The mains inlet of a therapy machine needs a support on the base plate, just behind an opening in the plastic housing.

- Inlet: snap-in module with switch and fuses. Cut-out 27.5 × 47.5 mm with corners of radius 2 at most, panel exactly 1.5 mm, flange 31 × 51.5 mm. The body reaches 24 mm behind the panel.
- Housing opening: 53 mm wide and 40 mm high, measured up from the plate. Nothing but the inlet should be reachable through it.
- Base plate: 4.76 mm aluminium, which can be tapped M4 where needed.
- Pushing in the mains plug presses with about 50 N, 13.5 mm off the module's middle along its length.
- 1,500 a year, indoors.

The inlet's snaps need a 1.5 mm panel, so the bracket is 1.52 mm DC01 sheet, laser cut, bent once and zinc plated. At this volume no press tool is needed.

The flange is 51.5 mm long and the opening only 40 high, so the inlet lies on its side, centred 23 mm above the plate. The upright is 68 × 43 mm and overlaps the opening at both sides and the top.

The plug's push bends the two strips beside the cut-out, each 10.25 mm wide. The plug sits off the middle, so the nearer strip takes about 37 N. At the cut-out's lower edge this is 37 N × 13.75 mm / 3.95 mm³ = 129 MPa, just below the 140 MPa of soft DC01.

The 22 mm foot turns inwards and has two M4 clearance holes, 40 mm apart. They lie under the inlet's body, so the bracket is screwed down first and the inlet snapped in afterwards. The bend's inside radius is 2 mm, which leaves more than 5 mm of flat below the cut-out.

The part in FreeCAD (millimetres):

```python
"""Inlet bracket."""

import math

import FreeCAD as App
import Part
from FreeCAD import Vector

CLEAR = {2.5: 2.9, 3: 3.4, 4: 4.5, 5: 5.5, 6: 6.6}  # clearance holes
PANEL_T = 1.52
BEND_R = 2
INLET_Z = 23
INLET_BRACKET = dict(width=68, foot=22, height=43, t=PANEL_T, feet=[(14, -20), (14, 20)])


def angle_bracket(width, foot, height, t, feet, windows):
    """The upright's outer face is x = 0; the foot lies along +x."""
    y0 = -width / 2
    r = BEND_R + t  # outer bend radius; both bends are centred on (r, r)
    outer_mid = r - r * math.cos(math.pi / 4)
    inner_mid = r - BEND_R * math.cos(math.pi / 4)
    side = Part.Wire([
        Part.makePolygon([
            Vector(r, y0, 0),
            Vector(foot, y0, 0),
            Vector(foot, y0, t),
            Vector(r, y0, t),
        ]),
        Part.Arc(Vector(r, y0, t), Vector(inner_mid, y0, inner_mid), Vector(t, y0, r)).toShape(),
        Part.makePolygon([
            Vector(t, y0, r),
            Vector(t, y0, height),
            Vector(0, y0, height),
            Vector(0, y0, r),
        ]),
        Part.Arc(Vector(0, y0, r), Vector(outer_mid, y0, outer_mid), Vector(r, y0, 0)).toShape(),
    ])
    bracket = Part.Face(side).extrude(Vector(0, width, 0))

    # outer corners of the upright and the foot
    corners = []
    for e in bracket.Edges:
        c = e.CenterOfMass
        at_side = abs(abs(c.y) - width / 2) < 1e-4
        at_end = abs(c.z - height) < 1e-4 or abs(c.x - foot) < 1e-4
        if at_side and at_end:
            corners.append(e)
    bracket = bracket.makeFillet(3, corners)

    for x, y in feet:
        bracket = bracket.cut(Part.makeCylinder(CLEAR[4] / 2, t, Vector(x, y, 0)))
    return bracket.cut(windows).removeSplitter()


def inlet_windows(t):
    # IEC 60320 C14 module, snap-in
    window = Part.makeBox(t, IEC_CUT_H, IEC_CUT_W, Vector(0, -IEC_CUT_H / 2, INLET_Z - IEC_CUT_W / 2))
    return window.makeFillet(1, [e for e in window.Edges if e.BoundBox.XLength > t / 2])


IEC_CUT_W = 27.5  # cut-out width
IEC_CUT_H = 47.5  # cut-out height

result = angle_bracket(**INLET_BRACKET, windows=inlet_windows(PANEL_T))
Part.show(result)
```
